Between the knuckle and the middle joint of an artificial finger, 34 mm apart on 3 mm axles, this piece carries the load and is the part people see and touch. From the knuckle axle, it straddles a housing that is 13.7 mm wide over its bushes and has an 8.6 mm wide hood reaching 11.2 mm from the axle, is driven by a 3 mm pin 3.1 mm toward the palm and 5.4 mm toward the fingertip, and straddles a fingertip 12.5 mm wide over its bush at the middle joint; a flat steel link runs between the two joints inside it, and a rubber pad with an 8.8 mm wide tongue is glued on its palm side. A person forcing the finger puts 760 N on the drive pin, the next finger's centre is 20 mm away, and 800 are needed a year.

It needs a fork at each end and a free channel for the link between them. I mill it from aluminium 7075-T6.

The knuckle fork is 17 mm wide with a 13.8 mm gap, so its cheeks are 1.6 mm thick and 3 mm remains to an equal neighbour. The drive pin's 760 N, shared by two cheeks, bears with 380 / (3 x 1.6) = 79 MPa, which this alloy takes easily.

Past the knuckle the width drops to 15.6 mm, which leaves a visible collar. A 9 mm channel, open to the palm, clears the end of the housing's hood by 0.2 mm a side, passes the link and then takes the pad's tongue. It leaves 3.3 mm side walls joined by a back a little over 2 mm thick.

At the middle joint the gap is 12.6 mm between ears 1.5 mm thick. Where they meet the back wall, its rounded outside leaves only 0.8 mm. The ears, 11 mm high there, do without that corner: even 760 N across the axle, 8.5 mm from the pocket's end, bends them with 760 x 8.5 / (2 x 1.5 x 11² / 6) = 107 MPa, and this alloy yields near 500. The back wall runs on to 4 mm short of that axle. Every pocket is open to one side, for a plain end mill.

The part in CadQuery (millimetres):

```python
"""Short segment."""

import math
import cadquery as cq

AXLE_D = 3
CROSS_PIN_D = AXLE_D
DRIVE_R = 6.25
DRIVE_ANGLE = 30
FORK_W, FORK_GAP, FORK_END, CHEEK_R = 17, 13.8, 10.5, 5.5
SEGMENT_W, SEGMENT_PALM, CHANNEL_W, CHANNEL_FLOOR = 15.6, 6, 9, -5
TIP_GAP, TIP_EAR_R, TIP_NOTCH, TIP_POCKET = 12.6, 4.5, 4, 8.5
SEGMENT_BACK = (-10, -7.7, -7.1)  # at the collar, behind it and at the middle joint
SEGMENTS = {"Long": 41, "Short": 34}


def polar(radius, angle):
    """y and z of a point about a joint's axle."""
    return radius * math.sin(math.radians(angle)), radius * math.cos(math.radians(angle))


def belt(circles):
    """The outline that a belt round these circles (y, z, radius) encloses; they are listed anticlockwise."""
    spans = []
    for (u0, v0, r0), (u1, v1, r1) in zip(circles, circles[1:] + circles[:1]):
        spans.append(math.atan2(v1 - v0, u1 - u0) - math.acos((r0 - r1) / math.hypot(u1 - u0, v1 - v0)))
    rim = lambda c, a: (c[0] + c[2] * math.cos(a), c[1] + c[2] * math.sin(a))
    outline = cq.Workplane("YZ").moveTo(*rim(circles[0], spans[-1]))
    for k, c in enumerate(circles):
        a, b = spans[k - 1], spans[k]
        outline = outline.threePointArc(rim(c, a + (b - a) % math.tau / 2), rim(c, b))
        outline = outline.lineTo(*rim(circles[(k + 1) % len(circles)], b))
    return outline.close()


def pocket(width, zs, y, radius):
    """A milled pocket, 20 deep, with its floor at y."""
    return (
        cq.Workplane("XY")
        .box(width, 20, zs[1] - zs[0], centered=(True, False, True))
        .edges("|Y")
        .fillet(radius)
        .translate((0, y, sum(zs) / 2))
    )


def segment_back(length):
    """The bar from which a first segment is cut: round-backed, with a collar at the knuckle."""
    sections = [
        (-6, FORK_W, SEGMENT_BACK[0], 6.5),
        (FORK_END + 0.8, FORK_W, SEGMENT_BACK[0], 6.5),
        (FORK_END + 3.6, SEGMENT_W, SEGMENT_BACK[1], 5.8),
        (length + 5, SEGMENT_W, SEGMENT_BACK[2], 3.6),
    ]
    wires = []
    for z, width, back, corner in sections:
        section = (
            cq.Workplane("XY", origin=(0, 0, z))
            .moveTo(-width / 2, SEGMENT_PALM)
            .lineTo(-width / 2, back + corner)
            .tangentArcPoint((-width / 2 + corner, back), relative=False)
            .lineTo(width / 2 - corner, back)
            .tangentArcPoint((width / 2, back + corner), relative=False)
            .lineTo(width / 2, SEGMENT_PALM)
            .close()
        )
        wires.append(section.val())
    return cq.Workplane(obj=cq.Solid.makeLoft(wires, True))


length = SEGMENTS["Short"]

side = belt([(0, 0, CHEEK_R), (4.5, 7, 2), (4.5, length - 9, 2), (0, length, TIP_EAR_R), (-4.5, length - 2, 3.2), (SEGMENT_BACK[0], FORK_END, 1)])
axles = cq.Workplane("YZ").pushPoints([(0, 0), (0, length)]).circle(AXLE_D / 2).extrude(10, both=True)
cross_pin = cq.Workplane("YZ").moveTo(*polar(DRIVE_R, DRIVE_ANGLE)).circle(CROSS_PIN_D / 2).extrude(10, both=True)

result = (
    segment_back(length)
    .intersect(side.extrude(FORK_W, both=True))
    .cut(pocket(FORK_GAP, (-12, FORK_END), -12, 3.2))
    .cut(pocket(CHANNEL_W, (0, length), CHANNEL_FLOOR, 2.2))
    .cut(pocket(TIP_GAP, (length - TIP_POCKET, length + 12), CHANNEL_FLOOR, 2.2))
    .cut(pocket(TIP_GAP, (length - TIP_NOTCH, length + 12), -12, 2.2))
    .cut(axles)
    .cut(cross_pin)
)
```
